We need the straight middle of a parallel robot's rod. It joins two end yokes whose pivots must finish exactly 488 mm apart; an assembly jig holds them at that distance.

Each yoke offers a round spigot, 6.75 mm in diameter and 14 mm long, that starts at a shoulder 22.5 mm from its pivot. The neck there is 12 mm across.

In normal running the controller keeps the force to 250 N, pull or push. If that control is lost, a drive can push with 620 N, and the rod must not buckle then. Both ends are free to pivot. The rod is accelerated at several g, so mass counts. Quantity: 360 a year, for dry indoor use.

Buckling at 620 N decides the section. The spigots ask for a bore near 7 mm, which leaves about 0.125 mm all round for adhesive. With that bore and a pivot length of 488 mm, π²EI/L² gives:

| Outside diameter | Buckling load in 7075 |
|---|---|
| 9 mm | 607 N |
| 10 mm | 1,100 N |

The 9 mm tube would fail, so I take 10 × 1.5 mm. It weighs about 50 g, and 250 N over its 40 mm² is only 6 MPa.

Drawn 7075-T6 tube comes in this form and needs only sawing, then anodising. There are no holes or threads to weaken it, because the yokes are bonded in.

The shoulders are 488 − 45 = 443 mm apart. I cut the tube to 442 mm, which leaves 0.5 mm at each end. Saw tolerance then never reaches the pivots, and the jig alone sets the length.

The model, in FreeCAD:

```python
"""Rod tube."""

import FreeCAD as App
import Part
from FreeCAD import Vector

ROD_L = 488
YOKE_BACK = 22.5
TUBE_D = 10
TUBE_WALL = 1.5
TUBE_SHORT = 0.5  # at each end, so that the bonding jig and not the saw sets the rod's length
TUBE_L = ROD_L - 2 * (YOKE_BACK + TUBE_SHORT)

outer = Part.makeCylinder(TUBE_D / 2, TUBE_L)
bore = Part.makeCylinder(TUBE_D / 2 - TUBE_WALL, TUBE_L)
tube = outer.cut(bore)

result = tube
Part.show(result)
```
